Two of these go into each saw, 600 a year, one at either end of the hinge that carries the bow. The hinge shaft is 24.97 mm in diameter; on it a steel barrel, 60 mm outside with a 32 mm needle bearing flush in its end, faces a machined cast-iron ear 76 mm across, and the gap between them is 3.1 mm. The barrel rocks through 41° at each cut, slowly and with coolant about, while side load on the blade pushes it along the shaft with up to 1 kN.

Needle bearings carry no end load, so something has to keep the barrel's steel end off the cast ear. A plain washer in phosphor bronze does it: it slides on both metals with little grease and does not rust.

At 3 mm thick it leaves 0.1 mm of play in the 3.1 mm gap. The 25.5 mm bore is free on the shaft. The outside is 50 mm, within the faces of both barrel and ear, so no edge overhangs. The barrel bears on it from 32 to 50 mm, about 1160 mm², and 1 kN gives 0.9 MPa, which is low for bronze at this speed.

It is turned, bored and parted off from bar, then faced to length, because thickness is the one size that sets the hinge's play.

CAD program (FreeCAD, mm):

```python
"""Thrust washer."""

import FreeCAD as App
import Part
from FreeCAD import Vector

disc = Part.makeCylinder(50 / 2, 3)
bore = Part.makeCylinder(25.5 / 2, 3)

result = disc.cut(bore)
Part.show(result)
```
